Belts turn a conveyor roller through this end piece. Depths run from the side frame's face.

- Tube: 50 mm outside, bore 47 ± 0.15, starting at depth 40. Its last 3 mm is rolled inward by 1 mm in radius after assembly.
- Bearing: 32 mm outside, depth 15 to 24, outer ring turning. A standing 15 mm shaft passes through.
- A standing dust cap, 31.5 mm across, reaches in to depth 14.5.
- Two elastic belts with three PJ ribs run side by side, centred at depths 15.3 and 27.0, to neighbours with 43 mm PJ pulleys at 1:1. Each strand pulls about 105 N.
- A toothed steel disc, 0.8 thick, passes 1.75 Nm to the tube. Its body is 41 mm across; its five points are 3 mm wide and reach the bore. It seats at depth 63.
- Bearing load from the goods 270 N.
- Stay 5 mm off the frame. 5 to 40 °C, dusty.
- 18,000 a year.

I put the bearing inside the pulley, between the two belts' centres, so their pull goes almost straight into it. The pulley is 43 mm across, with nine PJ grooves at 2.34: three for each belt, two empty ones between, and one spare. A collar then rises to 50 mm and stops the tube.

The spigot is 28 mm long and 47.25 across, because the bearing lies outside the tube and 270 N bends this joint with about 9 Nm at mid-spigot. A neck takes the rolled rim. The disc drops 5 mm into the spigot's end, in five slots 3.4 mm wide, which leave 0.2 mm beside each point.

Acetal, injection moulded, hardly swells, so a 31.8 mm seat stays tight on the ring. Two slides form grooves, neck and spigot; a straight pin forms the seat. The spigot is cored from its end, with ten ribs left, to keep thick lumps out of the moulding.

The model, in build123d:

```python
"""Drive head. z is 0 at the side frame's face (its web) and negative into the roller, so depth 40 is z = -40."""

import math
from build123d import *

WIDTH = 800  # between the webs
TUBE_D, TUBE_WALL, TUBE_L = 50, 1.5, 750
TUBE_BORE = TUBE_D - 2 * TUBE_WALL
SWAGE_L = 3
SWAGE_IN = 1
LEFT_GAP = 10  # from web to tube
RIGHT_GAP = WIDTH - TUBE_L - LEFT_GAP
SHAFT_D = 15
HEAD_Z = -9
BEARING_D = 32
BEARING_W = 9
BEARING_Z = -24  # the shoulder under the outer ring
BEARING_TOP = BEARING_Z + BEARING_W
HEAD_SEAT_D = BEARING_D - 0.2  # acetal does not swell in damp air, so a light fit stays tight
POCKET_D, SEAT_L, SHOULDER_D = 32.6, 7.5, 28
FLOOR_Z, FLOOR_HOLE = BEARING_Z - 1, SHAFT_D + 1.2  # rear shield round the shaft
SKIN, RIB, RIBS, DRAFT = 2, 1.2, 10, 1
HUB_D, HUB_BORE, ROOT_R = 36.5, 33, 0.7
SPIGOT_D, SPIGOT_L, SPIGOT_LEAD = TUBE_BORE + 0.25, 28, 2
RELIEF_D, RELIEF_Z = TUBE_BORE - 0.6, BEARING_Z - 4  # RELIEF_D: small end of the spigot's lead-in; RELIEF_Z serves only a relieved spigot, which this head does not have
HEAD_END = -RIGHT_GAP - SPIGOT_L
RIM_R = 1.5
PULLEY_D, GROOVES, GROOVE_PITCH, GROOVE_ANGLE = 43, 9, 2.34, 40
GROOVE_W, GROOVE_DEPTH, GROOVE_Z = 1.9, 2, -13  # GROOVE_Z: the outermost groove
COLLAR_W, COLLAR_SLOPE = 3, 2
STAR_POINTS = 5
STAR_POINT_W = 3
STAR_DEPTH, STAR_PLAY = 5, 0.2  # its seat lies this deep in the spigot
STAR_Z = HEAD_END + STAR_DEPTH
LEAN = math.tan(math.radians(DRAFT))


def turned(*points):
    """A solid of revolution about z from (radius, z) corners."""
    with BuildPart() as solid:
        with BuildSketch(Plane.XZ):
            Polygon(*points, align=None)
        revolve(axis=Axis.Z)
    return solid.part


def ribs(end, end_w, top, top_w, count=RIBS, start=180 / RIBS):
    """Drafted radial walls from the axis to the tube, end_w thick at z = end and top_w at z = top."""
    with BuildPart() as wall:
        with BuildSketch(Plane.YZ):
            Polygon((-end_w / 2, end), (end_w / 2, end), (top_w / 2, top), (-top_w / 2, top), align=None)
        extrude(amount=TUBE_D / 2)
    with BuildPart() as walls:
        with PolarLocations(0, count, start_angle=start):
            add(wall.part)
    return walls.part


def bearing_pocket(face, seat_d, end):
    """From face to end: mouth, lead-in, plain seat, shoulder, rear shield and the hub's bore."""
    r, seat, under = POCKET_D / 2, seat_d / 2, FLOOR_Z - SKIN
    return turned(
        (0, face), (r + (face - BEARING_TOP) * LEAN, face), (r, BEARING_TOP), (seat, BEARING_Z + SEAT_L), (seat, BEARING_Z), (SHOULDER_D / 2, BEARING_Z),
        (SHOULDER_D / 2 - 0.3, FLOOR_Z), (FLOOR_HOLE / 2, FLOOR_Z), (FLOOR_HOLE / 2 + 0.3, under),
        (HUB_BORE / 2, under), (HUB_BORE / 2 + (under - end) * LEAN / 2, end), (0, end))


def spigot(top, relieved=False):
    """A plug with a neck for the tube's rolled rim, a plain land that presses in the tube, and a lead-in."""
    r, neck, relief, end = SPIGOT_D / 2, TUBE_BORE / 2 - SWAGE_IN, RELIEF_D / 2, top - SPIGOT_L
    first = relief if relieved else r
    land = [(relief, RELIEF_Z + 1), (r, RELIEF_Z)] if relieved else []
    return turned((0, top), (neck, top), (first, top - (first - neck) * SWAGE_L / SWAGE_IN), *land, (r, end + SPIGOT_LEAD), (relief, end), (0, end))


def coring(top, end):
    """The pockets between hub, spigot and ribs."""
    inner, outer, lean = HUB_D / 2, SPIGOT_D / 2 - SKIN, (top - end) * LEAN
    with BuildPart() as pockets:
        with BuildSketch(Plane.XZ) as ring:
            Polygon((inner, end), (outer, end), (outer - lean, top), (inner + lean, top), align=None)
            fillet(ring.vertices().group_by(Axis.Y)[-1], ROOT_R)
        revolve(axis=Axis.Z)
        add(ribs(end, RIB, top, RIB + lean), mode=Mode.SUBTRACT)
    return pockets.part


def pulley():
    """What shows of a drive head: nine grooves, and the collar that meets the tube."""
    r, collar = PULLEY_D / 2, COLLAR_W - RIGHT_GAP
    with BuildPart() as head:
        add(turned((0, HEAD_Z), (r, HEAD_Z), (r, collar + COLLAR_SLOPE), (TUBE_D / 2, collar), (TUBE_D / 2, -RIGHT_GAP), (0, -RIGHT_GAP)))
        chamfer(head.edges().filter_by(GeomType.CIRCLE).sort_by(Axis.Z)[-1], RIM_R)
        with BuildSketch(Plane.XZ):
            with Locations(*[(r, GROOVE_Z - k * GROOVE_PITCH) for k in range(GROOVES)]):
                Trapezoid(GROOVE_W, GROOVE_DEPTH, 90 - GROOVE_ANGLE / 2, rotation=90, align=(Align.CENTER, Align.MIN))
        revolve(axis=Axis.Z, mode=Mode.SUBTRACT)
    return head.part


def star_slots():
    width = STAR_POINT_W + 2 * STAR_PLAY
    return ribs(HEAD_END, width + 2 * STAR_DEPTH * LEAN, STAR_Z, width, STAR_POINTS, 0)


inside = SPIGOT_D / 2 - SKIN
with BuildPart() as head:
    add(pulley())
    add(spigot(-RIGHT_GAP))
    add(star_slots(), mode=Mode.SUBTRACT)
    add(turned((0, STAR_Z), (inside, STAR_Z), (inside + 2 * STAR_DEPTH * LEAN, HEAD_END), (0, HEAD_END)), mode=Mode.SUBTRACT)
    add(bearing_pocket(HEAD_Z, HEAD_SEAT_D, STAR_Z), mode=Mode.SUBTRACT)
    add(coring(COLLAR_W - RIGHT_GAP, STAR_Z), mode=Mode.SUBTRACT)

result = head.part
```
